This bracket holds the left end of the front bumper on an outdoor robot and passes a knock of up to 1,200 N, pushing straight back at 416 mm above the ground, into the hull's flat, upright nose. The bumper plate's back face lies 121 mm ahead of the nose and spans heights of 370 to 462 mm, with clearance holes for M5 at 383, 416 and 449 mm, all 255 mm left of the robot's centreline; the nose spans 428 to 548 mm, ends at 260 mm from the centreline, and has M5 threads 245 mm out at heights of 452 and 492 mm. It gets rain, mud and passing shins, and we need 25 a year.

The bumper sits about 60 mm lower than its seat on the nose, so the bracket is a sloping plate in line with the hull's side. It is 10 mm thick, which leaves 2.5 mm beside the M5 threads in its front edge. Its back edge bears on the nose over 100 mm, so a knock goes through metal. Its line passes 12 mm below that edge, which leaves the upper screw about 200 N of pull.

A window leaves two sloping legs 12 mm deep. If this side takes all 1,200 N, each leg carries about 270 N across it over 105 mm: 14 Nm on a section modulus of 240 mm³ is 60 MPa, about 70 MPa with the thrust. That is well inside 6061-T6.

A foot 6 mm thick reaches 12 mm inward to the nose's two threads. The whole is milled from plate, which needs no tooling for 25 a year. The outer edges have 1.5 mm chamfers, and the piece is tumbled and powder coated for shins and weather.

CAD program (FreeCAD, mm):

```python
"""Bumper wing left. x: to the robot's rear, the nose at -535; y: up, from the ground; z: to its left, from 250 mm left of its centreline."""

import math
import FreeCAD as App
import Part
from FreeCAD import Vector

CLEAR = {3: 3.4, 4: 4.5, 5: 5.5, 6: 6.6, 8: 9, 10: 11}  # clearance holes
NOSE_Y = -535
SEAM_Z = 428
HULL_HALF = 260
BUMPER_Y = -656
BUMPER_Z = (370, 462)
BUMPER_SCREWS = (383, 416, 449)
WING_T, WING_FOOT, WING_FOOT_T, WING_TOP, WING_SCREW_X, WING_SCREWS, WING_EDGE = 10, 12, 6, 528, 245, (452, 492), 1.5


def heading(a, b):
    length = math.dist(a, b)
    return (b[0] - a[0]) / length, (b[1] - a[1]) / length


def inset(points, by):
    """A clockwise outline moved inward, by one distance for each side."""
    lines = []
    for a, b, d in zip(points, points[1:] + points[:1], by):
        u, v = heading(a, b)
        lines.append(((a[0] + v * d, a[1] - u * d), (u, v)))
    corners = []
    for (p, (u, v)), (q, (s, t)) in zip(lines[-1:] + lines[:-1], lines):
        k = ((q[0] - p[0]) * t - (q[1] - p[1]) * s) / (u * t - v * s)
        corners.append((p[0] + k * u, p[1] + k * v))
    return corners


def pad(points, height, r):
    """A straight-sided outline raised from z = 0, with round corners."""
    wire = Part.makePolygon([Vector(x, y, 0) for x, y in points + points[:1]])
    solid = Part.Face(wire).extrude(Vector(0, 0, height))
    corners = [e for e in solid.Edges if abs(e.CenterOfMass.z - height / 2) < 0.01]
    return solid.makeFillet(r, corners)


def holes(diameter, depth, points, direction):
    """Cylinders to cut, from each point into the work."""
    return [Part.makeCylinder(diameter / 2, depth, point, direction) for point in points]


outline = [(BUMPER_Y, BUMPER_Z[0]), (BUMPER_Y, BUMPER_Z[1]), (NOSE_Y, WING_TOP), (NOSE_Y, SEAM_Z)]
part = pad(outline, WING_T, 2)
foot = Part.makeBox(WING_FOOT_T, WING_TOP - 20 - (SEAM_Z + 10), WING_FOOT,
                    Vector(NOSE_Y - WING_FOOT_T, SEAM_Z + 10, -WING_FOOT))
part = part.fuse(foot).removeSplitter()
part = part.cut(pad(inset(outline, [17, 12, 10, 12]), WING_T, 5.5))
part = part.makeChamfer(WING_EDGE, [e for e in part.Edges if e.CenterOfMass.z > WING_T - 0.01])

screws = holes(CLEAR[5], WING_FOOT_T,
               [Vector(NOSE_Y, z, WING_SCREW_X - HULL_HALF + WING_T) for z in WING_SCREWS], Vector(-1, 0, 0))
screws += holes(5, 12, [Vector(BUMPER_Y, z, WING_T / 2) for z in BUMPER_SCREWS], Vector(1, 0, 0))

result = part.cut(screws)
Part.show(result)
```
